Design the shield that holds a servomotor's rear bearing and resolver. From its front joint face, the housing ahead has a 114 mm register 3.5 mm deep and a 6 mm dowel 8 mm proud at (-32, -55). The 47 x 14 mm bearing spans -8 to 6 mm, carries 317 N and slides under a 2 mm wave spring's 120 N. The spring lies between a 0.5 mm shim on the bearing and a 47 x 1.75 mm circlip. A 52 mm resolver starts at 14 mm and must turn for alignment before three M3 clamps hold it. A fourth M3 screw, at (0, 30), holds the cable clamp for its leads' socket. Four M5 cap screws at (±55, ±32) seat at 37.5 mm, with up to 5.3 kN each. A cover closes the rear at 43 mm on four M4 screws at (±32, ±55). The signal connector's 25.5 mm square foot, turned 45°, sits 61.8 mm up, 25.5 mm back and at -16 mm across. Its four M2.5 screws stand 19.8 mm square, round a lead bush 15.7 mm across with a 17.2 x 1 mm collar. A 7 mm socket comes through at (-42.5, 17.5). Long 6 mm hexagon bits must pass at (±46, ±46). IP64, 12,000 a year.

Bearing and resolver must run true to the shaft, so the die-cast A380 blank is turned for both. The 113.96 mm spigot and the bearing seat are cut in one chucking, and the rear is then turned while the part is held by that spigot.

The seat is 47.01 mm, H6, so the bearing slides. Its O-ring groove is 50.5 mm across, which squeezes a 2 mm cord only lightly: enough to stop creep without blocking the spring, provided that ring and seat are greased. Then 25 N slide the bearing; dry, it takes 105 N of the spring's 120 N. A nose reaching 10 mm forward holds the bearing inside the neighbouring housing and saves length.

The hub ends at 28 mm. Each resolver clamp has a boss and a rib there, for its screw and its heel; the cable clamp has only a boss. The body is 126 mm over its arms, and the corner channels have a 9.5 mm radius, which leaves the bits 0.3 mm. The rear face repeats the register and has a 0.8 mm gasket rebate.

CAD program (build123d, mm):

```python
"""Bearing shield."""

import functools
import math
from build123d import *

BODY, LOBE, CHANNEL_R, EDGE_R = 125, 80, 11, 4.5
FRONT_L = 40
STACK_L = 64
HOUSING_L = 36
SHIELD_L = 43
HOUSING_Z = FRONT_L + STACK_L
SHIELD_Z = HOUSING_Z + HOUSING_L
REBATE_W = 3.2
REBATE_DEPTH = 0.8
STOCK, LEAD_IN = 0.5, 0.5
DRAFT = 0.9
SHORT_DRAFT = 1.5
SHORT_CORE_DRAFT = 3
WEB, FLOOR_R, ROOM_R, CORE_TIP_R, BOSS_D, RIB = 4, 1.2, 3, 0.8, 12, 3
ROOM, ROOM_LOBE, ROOF = 117, 72, 57.4
REAR_REGISTER, REAR_SPIGOT_L, REGISTER_DEPTH, SPIGOT_PLAY = 114, 3, 3.5, 0.04
BOSS_FAR, BOSS_NEAR = 55, 32
TIE_AT = [(i * BOSS_FAR, j * BOSS_NEAR) for i in (1, -1) for j in (1, -1)]
COVER_AT = [(y, x) for x, y in TIE_AT]
DOWEL_AT = (-BOSS_NEAR, -BOSS_FAR)
DOWEL_SOCKET = 5.2
TIE_HOLE = 5.6
TIE_SEAT = 37.5
TIE_POCKET = 9.2
PITCH = {2.5: 0.45, 3: 0.5, 4: 0.7, 5: 0.8, 8: 1.25}
REAR_BEARING = (20, 47, 14, 28.6)
REAR_BEARING_AT = -8
BORE_RING_47 = (49.5, 1.85, 1.75, 42)
SLIDING_SEAT = REAR_BEARING[1] + 0.01  # H6
SHIM_T = 0.5
SPRING_H = 2
REAR_RING_AT = REAR_BEARING_AT + REAR_BEARING[2] + SHIM_T + SPRING_H
CREEP_GROOVE_D = 50.5
CREEP_GROOVE_W = 2.8
CREEP_AT = REAR_BEARING_AT + REAR_BEARING[2] / 2
SHIELD_PROUD = 0.5
SHIELD_PARTING = 12.5
PARTING_STEP = 0.3
REAR_CHANNEL_R = 10  # a long 6 mm hexagon bit passes straight down the channels to the mounting screws
NOSE_D, NOSE_L, REAR_HUB_D, REAR_HUB_FACE, SPIGOT_BORE = 56, 10, 58, 28, 108
SENSOR_BOSS_AT = (-54.5, 17.5)
SENSOR_HOLE = 9
COVER_M = 4
COVER_THREAD = 8
COVER_TAP = 10
RESOLVER_D = 52
RESOLVER_AT = 14
CLAMP_ANGLES = (30, 150, 270)
CLAMP_R = 30
CLAMP_BOSS_D = 7
CLAMP_M = 3
CLAMP_TAP = 8
CLAMP_HEEL = 8
SIGNAL_AT = (165.5, -16)
PAD_Y = 61.8
PAD = 27
PAD_R = 4.5
LEAD_HOLE = 16
SIGNAL_FOOT_ANGLE = 225
BUSH_COLLAR_D = 17.2
BUSH_COLLAR_T = 1
BUSH_PLAY = 0.3
FOOT_PITCH = 19.8
FOOT_M = 2.5
FOOT_SCREW_L = 8
FOOT_TAP = 6.5
FOOT_HOLES = [(i * FOOT_PITCH / 2, j * FOOT_PITCH / 2) for i in (1, -1) for j in (1, -1)]
EAR_REACH = 12
SENSOR_SOCKET_AT = (SENSOR_BOSS_AT[0] + EAR_REACH, SENSOR_BOSS_AT[1])
CLIP_AT = (0, CLAMP_R)


def polar(r, angle):
    return r * math.cos(math.radians(angle)), r * math.sin(math.radians(angle))


def lean(length, angle):
    return length * math.tan(math.radians(angle))


def drafted(sketch, z0, z1, angle, mode=Mode.ADD):
    """The sketch at z0, narrowing toward z1."""
    face = sketch.face().moved(Location((0, 0, z0)))
    if face.normal_at().Z * (z1 - z0) < 0:
        face = -face
    prism = Solid.extrude(face, (0, 0, z1 - z0))
    sides = [f for f in prism.faces() if abs(f.normal_at().Z) < 0.5]
    add(prism.draft(sides, Plane((0, 0, z0), z_dir=(0, 0, z1 - z0)), angle), mode=mode)


def half_section(points):
    """A closed outline of (radius, z) or (radius, z, corner radius)."""
    with BuildSketch(Plane.XZ) as outline:
        with BuildLine():
            Polyline([p[:2] for p in points], close=True)
        make_face()
        for r, z, corner in (p for p in points if len(p) == 3):
            fillet(outline.vertices().sort_by_distance((r, z, 0))[0], corner)
    return outline.sketch


def turned(points, mode=Mode.ADD, at=((0, 0),)):
    """A half section revolved about Z, at each of the places."""
    solid = Solid.revolve(half_section(points).face(), 360, Axis.Z)
    with Locations(*at):
        add(solid, mode=mode)


def band(inner_d, outer_d, z0, z1):
    return [(inner_d / 2, z0), (outer_d / 2, z0), (outer_d / 2, z1), (inner_d / 2, z1)]


def drill_depth(size, tap_depth):
    return tap_depth + 3 * PITCH[size]


def tapped(size, depth, face, way, at):
    """Blind tapped holes from z = face, along Z by the sign of way."""
    core, deep = (size - PITCH[size]) / 2, drill_depth(size, depth)
    steps = [(0, 0), (size / 2 + 0.2, 0), (size / 2, 0.2), (size / 2, depth), (core, depth), (core, deep), (0, deep + lean(core, 20))]
    turned([(r, face + way * z) for r, z in steps], Mode.SUBTRACT, at)


def cored(d, z0, z1, at, angle=SHORT_DRAFT, blind=False):
    """Cast holes that widen from d at z0 toward z1."""
    turned([(0, z0), (d / 2, z0, CORE_TIP_R) if blind else (d / 2, z0), (d / 2 + lean(abs(z1 - z0), angle), z1), (0, z1)], Mode.SUBTRACT, at)


def cross(grow=0.0, channel_r=CHANNEL_R):
    """The body's outline, grown all round."""
    with BuildSketch() as outline:
        Rectangle(BODY + 2 * grow, LOBE + 2 * grow)
        Rectangle(LOBE + 2 * grow, BODY + 2 * grow)
        fillet([v for v in outline.vertices() if abs(abs(v.X) - abs(v.Y)) > 1], EDGE_R + grow)
        fillet([v for v in outline.vertices() if abs(abs(v.X) - abs(v.Y)) < 1], channel_r - grow)
    return outline.sketch


def room_outline(round_d, bosses, lobe=ROOM_LOBE, roof=ROOM / 2):
    """The inside of a casting: it follows the lobes, with bosses in their corners and an arc at each channel."""
    with BuildSketch() as outline:
        Rectangle(ROOM, lobe)
        with Locations((0, roof)):
            Rectangle(lobe, roof + ROOM / 2, align=(Align.CENTER, Align.MAX))
        Circle(round_d / 2)
        with Locations(bosses):
            Circle(BOSS_D / 2, mode=Mode.SUBTRACT)
        fillet(corners(outline), ROOM_R)
    return outline.sketch


def corners(sketch):
    """The vertices at which an outline has a kink."""
    ends = [(edge @ t, edge % t) for edge in sketch.edges() for t in (0, 1)]
    ways = {v: [way for place, way in ends if (place - Vector(v)).length < 1e-4] for v in sketch.vertices()}
    return [v for v, (a, b) in ways.items() if a.cross(b).length > 0.02]


def edges_at(part, z):
    return part.edges().filter_by(Plane.XY).filter_by_position(Axis.Z, z - 0.01, z + 0.01)


def pad_plane(place, piece_z, angle=0):
    along, across = polar(1, angle)
    return Plane((place[1], PAD_Y, place[0] - piece_z), x_dir=(across, 0, along), z_dir=(0, 1, 0))


def connector_pad(plane):
    """A milled seat, the counterbored hole for the lead bush and four tapped holes through the roof."""
    with BuildSketch(plane) as seat:
        RectangleRounded(PAD, PAD, PAD_R)
    extrude(seat.sketch, 2, mode=Mode.SUBTRACT)
    turned(band(0, LEAD_HOLE, -FOOT_SCREW_L, 0), Mode.SUBTRACT, [plane.location])
    turned(band(0, BUSH_COLLAR_D + BUSH_PLAY, -BUSH_COLLAR_T - BUSH_PLAY / 2, 0), Mode.SUBTRACT, [plane.location])
    tapped(FOOT_M, FOOT_TAP, 0, -1, [plane.location * Pos(*place) for place in FOOT_HOLES])


def spigot_outline(d, face, tip):
    """From the chamfered tip of a spigot to the face that it stands on."""
    return [(d / 2 - LEAD_IN, tip), (d / 2, tip + math.copysign(LEAD_IN, face - tip)), (d / 2, face)]


def turn_spigot(d, face, tip, inside=0):
    beyond = tip + math.copysign(1, tip - face)
    turned([(inside, tip), *spigot_outline(d, face, tip), (BODY, face), (BODY, beyond), (inside, beyond)], Mode.SUBTRACT)


def register_outline(face):
    r = REAR_REGISTER / 2
    return [(r + 0.3, face), (r, face - 0.3), (r, face - REGISTER_DEPTH)]


def turn_register(face):
    turned([(0, face + 1), (BODY, face + 1), (BODY, face), *register_outline(face), (0, face - REGISTER_DEPTH)], Mode.SUBTRACT)


def rim_band(inset):
    """From the body's outline, so far in, to the wall of the rebate."""
    with BuildSketch() as rim:
        add(cross(-inset))
        add(cross(-REBATE_W), mode=Mode.SUBTRACT)
    return rim.sketch


def mill_rebate(face):
    extrude(Plane.XY.offset(face - REBATE_DEPTH) * rim_band(-1), REBATE_DEPTH + 1, dir=(0, 0, 1), mode=Mode.SUBTRACT)


@functools.cache
def bearing_shield_casting():
    top, hub_top = SHIELD_L + STOCK, REAR_HUB_FACE + STOCK
    root = lean(hub_top - WEB, 2)
    with BuildSketch() as hub:  # with a boss for the cable clamp, and a boss and a rib for each resolver clamp
        Circle(REAR_HUB_D / 2 + root)
        with Locations(CLIP_AT):
            Circle(CLAMP_BOSS_D / 2 + root)
        with PolarLocations(CLAMP_R, len(CLAMP_ANGLES), CLAMP_ANGLES[0]):
            Circle(CLAMP_BOSS_D / 2 + root)
            SlotCenterToCenter(2 * CLAMP_HEEL, RIB + 2 * root)
        fillet(corners(hub), 1.5)
    with BuildPart() as room:
        drafted(room_outline(REAR_REGISTER - 2 * STOCK, TIE_AT + COVER_AT, roof=ROOF), top, WEB, SHORT_DRAFT)
        drafted(hub.sketch, WEB, hub_top, 2, Mode.SUBTRACT)
        fillet(edges_at(room, WEB), FLOOR_R)
    with BuildPart() as casting:
        drafted(cross(SHIELD_PROUD - PARTING_STEP, REAR_CHANNEL_R), SHIELD_PARTING, -STOCK, SHORT_DRAFT)
        drafted(cross(SHIELD_PROUD, REAR_CHANNEL_R), SHIELD_PARTING, top, DRAFT)
        tip, spigot, nose = -REAR_SPIGOT_L - STOCK, REAR_REGISTER / 2 + STOCK, NOSE_D / 2
        turned([(0, -NOSE_L), (nose, -NOSE_L, 1), (nose + 0.5, -STOCK, FLOOR_R), (SPIGOT_BORE / 2 - 0.3, -STOCK, FLOOR_R), (SPIGOT_BORE / 2, tip),
                (spigot, tip), (spigot + 0.2, -STOCK, 0.8), (spigot + 1.5, -STOCK), (spigot + 1.5, 0), (0, 0)])
        add(room.part, mode=Mode.SUBTRACT)
        seat, resolver = SLIDING_SEAT / 2 - 0.25, RESOLVER_D / 2 - 0.3
        turned([(0, -NOSE_L), (seat - 0.6, -NOSE_L), (seat, RESOLVER_AT + STOCK), (resolver - 0.5, RESOLVER_AT + STOCK, 0.8), (resolver, hub_top), (0, hub_top)], Mode.SUBTRACT)
        cored(TIE_HOLE, TIE_SEAT, -STOCK, TIE_AT)
        cored(TIE_POCKET, TIE_SEAT, top, TIE_AT, SHORT_CORE_DRAFT)
        cored(TIE_HOLE, SHIELD_L - COVER_THREAD, -STOCK, [place for place in COVER_AT if place != DOWEL_AT])
        cored(DOWEL_SOCKET, SHIELD_L - COVER_THREAD, -STOCK, [DOWEL_AT])  # takes the dowel with play, so that the spigot alone centres
        cored(SENSOR_HOLE, WEB, -STOCK, [SENSOR_SOCKET_AT], 15)
        cored(COVER_M - 1.5, SHIELD_L - COVER_THREAD, top, COVER_AT)
    return casting.part


def rear_bore():
    """The resolver's seat, then the floating bearing's."""
    resolver, seat = RESOLVER_D / 2, SLIDING_SEAT / 2
    return [(resolver + LEAD_IN, REAR_HUB_FACE), (resolver, REAR_HUB_FACE - LEAD_IN), (resolver, RESOLVER_AT),
            (seat + LEAD_IN, RESOLVER_AT), (seat, RESOLVER_AT - LEAD_IN), (seat, -NOSE_L - 1)]


HUB_HOLES = [CLIP_AT, *(polar(CLAMP_R, a) for a in CLAMP_ANGLES)]

with BuildPart() as shield:
    add(bearing_shield_casting())
    turn_spigot(REAR_REGISTER - SPIGOT_PLAY, 0, -REAR_SPIGOT_L, SPIGOT_BORE / 2 - 2)
    turn_register(SHIELD_L)
    mill_rebate(SHIELD_L)
    reach = CLAMP_R + CLAMP_HEEL + RIB
    turned([(0, REAR_HUB_FACE + 1), (reach, REAR_HUB_FACE + 1), (reach, REAR_HUB_FACE), *rear_bore(), (0, -NOSE_L - 1)], Mode.SUBTRACT)
    turned([(0, -NOSE_L), (SLIDING_SEAT / 2 + 1, -NOSE_L), (SLIDING_SEAT / 2 - 1, 2 - NOSE_L), (0, 2 - NOSE_L)], Mode.SUBTRACT)
    ring_back = REAR_RING_AT + BORE_RING_47[2]
    turned(band(0, BORE_RING_47[0], ring_back - BORE_RING_47[1], ring_back), Mode.SUBTRACT)
    turned(band(0, CREEP_GROOVE_D, CREEP_AT - CREEP_GROOVE_W / 2, CREEP_AT + CREEP_GROOVE_W / 2), Mode.SUBTRACT)
    tapped(COVER_M, COVER_TAP, SHIELD_L, -1, COVER_AT)
    tapped(CLAMP_M, CLAMP_TAP, REAR_HUB_FACE, -1, HUB_HOLES)
    connector_pad(pad_plane(SIGNAL_AT, SHIELD_Z, SIGNAL_FOOT_ANGLE))

result = shield.part
```
